- Purpose: a standing axle for the last guide roller before the coil. The roller turns on it; the axle does not.
- Datum: middle of the roller; positions hold on both sides unless stated.
- Bearings: 50 × 80 × 16 ball bearings from 504 to 520 mm, each pushed on from its own end to a shoulder.
- End supports: caps with 40 mm bores, holding the axle from 655 to 691 mm.
- On the operator's side only, an encoder's read head clamps on a 40 mm diameter from 543 to 567 mm.
- Load: the foils press on the roller with up to 10 kN, shared equally by the bearings.
- Dry hall, 8 a year.

C45 bar, turned between centres, gives all the seats one axis; the journals are then ground. The axle is 1,382 mm long and ends flush with the bores of its caps.

The diameters step down towards both ends. It is 58 mm between the bearings, which makes their shoulders at 504 mm, then 50 mm, then 40 mm. Each bearing can therefore slide over the thinner end and come home from its own side. The 50 mm part runs on to 543 mm, so its step also locates the encoder's clamp. Both ends are alike, and the axle can go in either way round.

The weak place is that last step. A bearing load of 5 kN acts with 130 mm from step to cap middle: 0.65 kN m on a 40 mm section, or 103 MPa. As the axle stands still under a steady pull, C45 carries this without hardening.

The model, in build123d:

```python
"""Nose axle."""

import math
from build123d import *

BEARING_FIT = 0.02
ROLLER_BEARING = (50, 80, 16)
INSIDE, PLATE_T = 655, 30  # inner faces of the side plates, each way from the foil's centre line
OUTSIDE = INSIDE + PLATE_T
ROLLER_HALF = 520
AXLE_D = 40


def closed(runs):
    """A face bounded by points and three-point arcs, with straight lines between them."""
    edges = [Edge.make_three_point_arc(*run) for run in runs if len(run) == 3]
    edges += [Edge.make_line(a[-1], b[0]) for a, b in zip(runs, runs[1:] + runs[:1]) if (Vector(a[-1]) - Vector(b[0])).length > 1e-5]
    return Face(Wire.combine(edges)[0])


def rounded(corners):
    """A polygon; a third number rounds that corner."""
    spots, runs = [Vector(c[:2]) for c in corners], []
    for k, (corner, spot) in enumerate(zip(corners, spots)):
        if len(corner) == 2 or not corner[2]:
            runs.append([spot])
            continue
        a, b = (spots[k - 1] - spot).normalized(), (spots[(k + 1) % len(spots)] - spot).normalized()
        half = math.acos(a.dot(b)) / 2
        back = corner[2] / math.tan(half)
        runs.append([spot + a * back, spot + (a + b).normalized() * corner[2] * (1 / math.sin(half) - 1), spot + b * back])
    return closed(runs)


def turned(*profile, mode=Mode.ADD):
    """Revolves (diameter, y) points about the y axis; a third number rounds that corner."""
    revolve(rounded([(p[0] / 2, *p[1:]) for p in profile]), Axis.Y, mode=mode)


def shaft(start, *steps, lead=1):
    """A stepped shaft along y from start, each step (diameter, end), with a lead-in at both ends."""
    profile, y = [(0, start), (steps[0][0] - 2 * lead, start)], start + lead
    for diameter, end in steps:
        profile, y = profile + [(diameter, y), (diameter, end)], end
    turned(*profile[:-1], (diameter, y - lead), (diameter - 2 * lead, y), (0, y))


def roller_axle(end, spigot, seat_end):
    shoulder, seat = ROLLER_HALF - ROLLER_BEARING[2], ROLLER_BEARING[0] + BEARING_FIT
    shaft(-end, (spigot, -seat_end), (seat, -shoulder), (58, shoulder), (seat, seat_end), (spigot, end))


with BuildPart() as piece:
    roller_axle(OUTSIDE + 6, AXLE_D + BEARING_FIT, ROLLER_HALF + 23)

result = piece.part
```
